- Purpose: the first gear of a robot's base joint, carried on the motor shaft.
- Lengths count from the motor's mounting face.
- Shaft: 19 mm, ending at 55, with a 22 mm shoulder at 14. Key 6 mm wide, standing 2.4 mm proud, from 20 to 47. The end has an M6 thread for a screw with a 24 mm washer.
- Mating wheel: 116 teeth, module 1.5, pressure angle 20°, spur, from 42 to 54. The axes are 105 mm apart.
- Torque 8 N m, 17.6 N m at peak, in both directions, at up to 4,110 rpm.
- Runs in grease. Lost motion shows at the tool, so the teeth must run true to the shaft.
- 3,000 a year.

The centre distance sets the teeth: 2 × 105 / 1.5 − 116 = 24. At peak the tooth force is 17.6 / 0.018 = 978 N. Over the wheel's 12 mm face, with a form factor of 0.34, the root stress is 978 / (12 × 1.5 × 0.34) = 160 MPa. That is easy for case-hardened 16MnCr5, and the hard flanks resist wear from constant reversing.

The teeth run from 42 to 55.5 mm, so they cover the wheel's full width. Behind them a 31 mm hub reaches back to the shaft's shoulder. It is thinner than the 32.25 mm root circle, so the hob runs out freely over it.

The keyway is broached right through. Its corners leave 3.5 mm of metal under the tooth roots and 2.8 mm in the hub.

The front end stands 0.5 mm beyond the shaft, so the washer clamps the pinion against the shoulder and not the shaft's end. The 19 mm bore is ground after hardening, which keeps the teeth true.

The model, in build123d:

```python
"""J1 pinion."""

import math
from typing import NamedTuple
from build123d import *

LEAD_IN = 0.5
GLAND = (1.6, 2.8)
CHANNEL_WIDTH = 3  # of a milled groove for an O-ring
POINT = 140


class Side(NamedTuple):
    """A flat face of a piece. Places on it are (y, z), (x, z) or (x, y); out is 1 if the plane's normal leaves the metal."""

    plane: Plane
    out: int = 1

    def at(self, u=0, v=0, up=0):
        return Plane(self.plane.from_local_coords((u, v, self.out * up)), self.plane.x_dir, self.plane.z_dir * self.out)

    def up(self, height):
        return Side(self.plane.offset(self.out * height), self.out)


def side(way, at=0):
    """The face that looks along "+X", "-Y" and so on, at that coordinate."""
    sign = 1 if way[0] == "+" else -1
    return {"X": Side(Plane.YZ.offset(at), sign), "Y": Side(Plane.XZ.offset(-at), -sign), "Z": Side(Plane.XY.offset(at), sign)}[way[1]]


def polar(radius, angle, centre=(0, 0)):
    return centre[0] + radius * math.cos(math.radians(angle)), centre[1] + radius * math.sin(math.radians(angle))


def circle_of(count, radius, start=0, centre=(0, 0)):
    return [polar(radius, start + 360 * k / count, centre) for k in range(count)]


def rectangle(u0, u1, v0, v1, radius=0):
    return [(u0, v0, radius), (u1, v0, radius), (u1, v1, radius), (u0, v1, radius)]


def outline(corners, inset=0):
    """A face with corners (u, v) or (u, v, radius), its edges moved inward by inset."""
    points = [Vector(c[0], c[1]) for c in corners]
    turn = math.copysign(1, sum(p.cross(q).Z for p, q in zip(points, points[1:] + points[:1])))
    arcs = []
    for k, corner in enumerate(corners):
        into, onto = (points[k] - points[k - 1]).normalized(), (points[(k + 1) % len(points)] - points[k]).normalized()
        inward = (Vector(-into.Y, into.X) + Vector(-onto.Y, onto.X)) * turn
        tip = points[k] + inward * (inset / (1 + into.dot(onto)))
        radius = max(corner[2] - inset * math.copysign(1, into.cross(onto).Z * turn), 1) if corner[2:] and corner[2] else 0
        half = math.acos(max(-1, min(1, into.dot(onto)))) / 2
        run = radius * math.tan(half)
        arcs.append((tip - into * run, tip + (onto - into).normalized() * radius * (1 / math.cos(half) - 1), tip + onto * run) if radius else (tip,))
    edges = []
    for arc, after in zip(arcs, arcs[1:] + arcs[:1]):
        if len(arc) == 3:
            edges.append(Edge.make_three_point_arc(*arc))
        if (after[0] - arc[-1]).length > 1e-6:
            edges.append(Edge.make_line(arc[-1], after[0]))
    return Face(Wire(edges))


def prism(face, corners, height):
    """The outline, raised square off a face."""
    return Solid.extrude(face.plane * outline(corners), face.at().z_dir * height)


def spun(profile, place=Plane.XY):
    """The solid of a profile of corners (radius, height) or (radius, height, round) about the Z of a plane."""
    return Solid.revolve(place * (Plane.XZ * outline(profile)), 360, Axis(place.origin, place.z_dir))


def steps(*rings, lead=LEAD_IN):
    """One wall of a turned profile from (diameter, from, to), bottom to top. A ring's fourth entry names its chamfered ends: "<", ">" or "<>"; a bore's begins with "o"."""
    wall = []
    for diameter, low, high, *ends in rings:
        ends = "".join(ends)
        radius, off = diameter / 2, lead if "o" in ends else -lead
        wall += [(radius + off, low), (radius, low + lead)] if "<" in ends else [(radius, low)]
        wall += [(radius, high - lead), (radius + off, high)] if ">" in ends else [(radius, high)]
    return wall


def between(bore, outside):
    """The closed profile of a turned piece from its two walls."""
    return [*outside, *reversed(bore)]


class Facing(NamedTuple):
    """A face milled flat; the cutter may run past the outline."""

    face: Side
    corners: list
    stock: float


class Pocket(NamedTuple):
    """A floor with walls; the cutter stays within the outline."""

    face: Side
    corners: list
    stock: float


class Wall(NamedTuple):
    """An upright face, milled with the rim of a side cutter."""

    face: Side
    corners: list
    stock: float


class Bore(NamedTuple):
    """Round and flat-bottomed. fit: a seat, with a lead-in. opening: the hole that is there before. stock: metal over the face."""

    face: Side
    at: list
    diameter: float
    depth: float
    fit: bool = False
    opening: float = 0
    stock: float = 0


class Drill(NamedTuple):
    """A drilled hole; it ends in the drill's point unless it goes through."""

    face: Side
    at: list
    diameter: float
    depth: float
    through: bool = True
    ream: bool = False
    angle: float = POINT


class Groove(NamedTuple):
    """A wider part of a bore, from the face down by its width; a side cutter reaches it through the opening."""

    face: Side
    at: list
    diameter: float
    width: float
    opening: float


class Channel(NamedTuple):
    """The groove of an O-ring in a flat face, along an outline."""

    face: Side
    corners: list


def tip(diameter, angle=POINT):
    return diameter / 2 / math.tan(math.radians(angle / 2))


def removed(feature):
    """The solids that a feature takes away."""
    if isinstance(feature, (Facing, Pocket, Wall)):
        return [prism(*feature)]
    if isinstance(feature, Channel):
        strip = Face(outline(feature.corners, -CHANNEL_WIDTH / 2).outer_wire(), [outline(feature.corners, CHANNEL_WIDTH / 2).outer_wire()])
        return [Solid.extrude(feature.face.plane * strip, feature.face.at().z_dir * -GLAND[0])]
    if isinstance(feature, Groove):
        profile = rectangle(0, feature.diameter / 2, -feature.width, 0)
    elif isinstance(feature, Bore):
        r, mouth = feature.diameter / 2, LEAD_IN * (feature.fit and not feature.stock)
        profile = [(0, -feature.depth), (r, -feature.depth), *([(r, -mouth), (r + mouth, 0), (0, 0)] if mouth else [(r, feature.stock), (0, feature.stock)])]
    elif isinstance(feature, Drill):
        r = feature.diameter / 2
        profile = [(0, -feature.depth - tip(2 * r, feature.angle) * (not feature.through)), (r, -feature.depth), (r, 0), (0, 0)]
    else:
        r, core, drilled = feature.size / 2, feature.core / 2, feature.depth + 2 * feature.pitch
        floor = [(0, -feature.depth)] if feature.through else [(0, -drilled - feature.point), (core, -drilled), (core, -feature.depth)]
        profile = [*floor, (r, -feature.depth), (r, 0), (0, 0)]
    return [spun(profile, feature.face.at(*spot)) for spot in feature.at]


def machine(*features):
    """Cuts the features, in order, from the piece that is being built."""
    for feature in features:
        add(removed(feature), mode=Mode.SUBTRACT, clean=False)


class Gear(NamedTuple):
    module: float
    teeth: int

    @property
    def radius(self):
        return self.module * self.teeth / 2

    @property
    def outside(self):
        return self.module * (self.teeth + 2)

    @property
    def root(self):
        return self.module * (self.teeth - 2.5)


BACKLASH = 0.06


def toothed(gear):
    """The face of an involute spur gear of 20 degrees, with a tooth on +X."""
    pressure = math.radians(20)
    base, root, top = gear.radius * math.cos(pressure), gear.root / 2, gear.outside / 2
    involute = lambda a: math.tan(a) - a
    half = lambda r: math.degrees((math.pi * gear.module / 2 - BACKLASH) / 2 / gear.radius + involute(pressure) - involute(math.acos(min(base / r, 1))))
    foot, pitch, edges = max(base, root), 360 / gear.teeth, []
    flank = [foot, foot + 0.4 * (top - foot), top]
    for k in range(gear.teeth):
        rising, falling = ([polar(r, k * pitch + way * half(r)) for r in flank] for way in (-1, 1))
        before, after = polar(root, k * pitch - half(foot)), polar(root, k * pitch + half(foot))
        edges += [Edge.make_line(before, rising[0])] if foot > root else []
        edges += [Edge.make_three_point_arc(*rising), Edge.make_three_point_arc(rising[2], polar(top, k * pitch), falling[2]), Edge.make_three_point_arc(*falling[::-1])]
        edges += [Edge.make_line(falling[0], after)] if foot > root else []
        edges.append(Edge.make_three_point_arc(after, polar(root, (k + 0.5) * pitch), polar(root, (k + 1) * pitch - half(foot))))
    return Face(Wire(edges))


def tooth_gaps(gear, low, high):
    """What the hob takes from a blank."""
    ring = Face(Wire.make_circle(gear.outside / 2 + 1), [toothed(gear).outer_wire()])
    return Solid.extrude(Pos(0, 0, low) * ring, (0, 0, high - low))


class Motor(NamedTuple):
    """An AC servo motor with brake and absolute encoder. Z is the shaft's way; the flange bears on Z = 0; the plugs lie toward -Y."""

    flange: float
    body: float  # across the flats
    corner: float  # across the cut corners
    plate: float
    pilot: float
    pilot_length: float
    circle: float
    screw: int
    shaft: float
    shaft_length: float
    frame_length: float
    length: float
    cap: float
    key: float

    @property
    def small(self):
        return self.flange < 90

    def holes(self, centre=(0, 0)):
        return circle_of(4, self.circle / 2, 45, centre)


MAIN_MOTOR = Motor(130, 130, 130, 12, 110, 4, 145, 8, 19, 55, 156, 196, 88, 6)
J1_PINION = Gear(1.5, 24)


def hobbed(profile, teeth, *features, keyway=None):
    """A turned blank with teeth (gear, from, to), and a keyway (width, reach, from, to) toward +X."""
    with BuildPart() as part:
        add(spun(profile))
        for row in teeth:
            add(tooth_gaps(*row), mode=Mode.SUBTRACT)
        machine(*features)
        if keyway:
            width, reach, low, high = keyway
            add(prism(side("+Z", low), rectangle(0, reach, -width / 2, width / 2), high - low), mode=Mode.SUBTRACT)
    return part.part


SHAFT_COLLAR = 14
J1_PINION_TEETH = (42, MAIN_MOTOR.shaft_length + 0.5)
J1_PINION_BLANK = between(
    steps((MAIN_MOTOR.shaft, SHAFT_COLLAR, J1_PINION_TEETH[1], "o<>")),
    steps((31, SHAFT_COLLAR, J1_PINION_TEETH[0], "<"), (J1_PINION.outside, *J1_PINION_TEETH)),
)
J1_PINION_KEYWAY = (MAIN_MOTOR.key, 12.3, SHAFT_COLLAR, J1_PINION_TEETH[1])


def up(height):
    return Pos(0, 0, height)


result = hobbed(J1_PINION_BLANK, [(J1_PINION, *J1_PINION_TEETH)], keyway=J1_PINION_KEYWAY)
```
